- Purpose: closes the underside of a drone's motor mount and cools the speed controller bonded to its inner face.
- Datum: motor axis, x outward along the arm; inner face at zero height.
- Mount: underside 54 mm wide, from x = -47 to 45, with M3 threads 8 mm deep at x = -43 and 41, y = ±23. M3 × 10 screws.
- Its bay is open from x = -44 to 43.
- Controller: 62 × 32 mm, centred at x = 4. It passes about 890 W in hover; 3 % loss makes 27 W.
- A tube clamp begins at x = -48.
- Rotor wash, 45 °C air, pesticide mist. Water that enters the bay must run out.
- 480 a year.

Heat is the main task, so the lid is solid aluminium, 6061-T6, milled from plate and anodised. The controller's seat is faced last, because a flat seat keeps the bond thin.

The lid is 92 × 54 × 5 mm and ends 1 mm short of the clamp. Five grooves run along it, 5.6 mm wide and 3.4 mm deep. They add 10 × 3.4 × 92 = 3100 mm² to a face of 5000 mm², about 60 % more. A 1.6 mm floor remains under the controller, and 1.4 mm fins between the grooves. One cutter makes all five.

The outer groove edges lie 16.8 mm from the middle, so the screw heads at 23 mm sit on full thickness. There the M3 × 10 screws reach 5 mm into the mount.

A 3.4 mm drain lies at x = -38, clear of the controller. Whether 27 W stays cool enough at 45 °C must be measured.

CAD program (OpenSCAD, mm):

```openscad
// Controller lid.

$fn = 96;

M3_CLEAR = 3.4;
CLAMP_TO = -47;
MOUNT_END = 45;
MOUNT_CORNER = 3;
MOUNT_W = 54;
CAP_SCREW = 23;
LID_T = 5;
LID_SCREWS = [for (x = [CLAMP_TO + 4, MOUNT_END - 4], y = [-CAP_SCREW, CAP_SCREW]) [x, y]];
LID_GROOVE = 5.556;  // a 7/32 inch cutter
LID_GROOVE_DEEP = 3.4;
LID_GROOVE_YS = [-14, -7, 0, 7, 14];
LID_DRAIN = -38;
eps = 0.01;

module plate() {
    translate([(CLAMP_TO + MOUNT_END) / 2, 0, -LID_T])
        linear_extrude(LID_T)
            offset(r = MOUNT_CORNER)
                square([MOUNT_END - CLAMP_TO - 2 * MOUNT_CORNER, MOUNT_W - 2 * MOUNT_CORNER], center = true);
}

module hole() {
    translate([0, 0, -LID_T - eps])
        cylinder(h = LID_T + 2 * eps, d = M3_CLEAR);
}

difference() {
    plate();

    // cooling fins
    for (y = LID_GROOVE_YS)
        translate([-MOUNT_W, y - LID_GROOVE / 2, -LID_T - eps])
            cube([2 * MOUNT_W, LID_GROOVE, LID_GROOVE_DEEP + eps]);

    for (p = LID_SCREWS)
        translate(p) hole();

    translate([LID_DRAIN, 0]) hole();
}
```
